Behind the clear tank of a children's water game there is a picture, seen through the back plate. This part carries it. Positions are from the centre of the back, x right and y up as the player sees it.

- It lies on the plate's dry outer face, in a flat recess 150.9 × 61.9 mm at its floor, corners about R8.5, 1.2 mm deep.
- A filling neck 8 mm across stands in the recess at (42, 27). A web of the same width joins it to the recess's upper edge.
- It must stay below the recess's rim, on which the toy rests.
- It must stay put and lie flat when handled with wet hands.
- The picture changes several times a year, without new tooling.

Yearly need: 300,000, at the lowest cost.

Only the print should change from one picture to the next, so the piece is a printed film with a fixed outline, cut in one stroke on a steel-rule die that serves every picture. PET stands wet hands better than paper would. It is self-adhesive, with the print facing inward to be seen through the clear plate. At 0.1 mm thick it lies far below the 1.2 mm rim.

The outline is 150.4 × 61.4 mm with rounded corners, which leaves about 0.25 mm all round for placing by hand. The opening for the neck is 8.4 mm, 0.2 mm clear on each side. It cannot be a closed hole, since the web joins the neck to the recess's edge, so it runs out through the film's upper edge as a notch of the same width.

The part in CadQuery (millimetres):

```python
"""Backdrop."""

import cadquery as cq

LENGTH = 155
HEIGHT = 66
CORNER = 10.5
FILL_X, FILL_Y = 42, 27
FILM_IN, FILM_NOTCH = 2.3, 8.4
FILM_T = 0.1

# Film for the dry rear face, with a notch round the fill neck
film = (
    cq.Workplane("XY")
    .rect(LENGTH - 2 * FILM_IN, HEIGHT - 2 * FILM_IN)
    .extrude(FILM_T)
    .edges("|Z")
    .fillet(CORNER - FILM_IN)
)
notch = (
    cq.Workplane("XY")
    .moveTo(FILL_X - FILM_NOTCH / 2, FILL_Y)
    .threePointArc((FILL_X, FILL_Y - FILM_NOTCH / 2), (FILL_X + FILM_NOTCH / 2, FILL_Y))
    .vLine(FILM_NOTCH)
    .hLine(-FILM_NOTCH)
    .close()
    .extrude(FILM_T)
)

result = film.cut(notch)
```
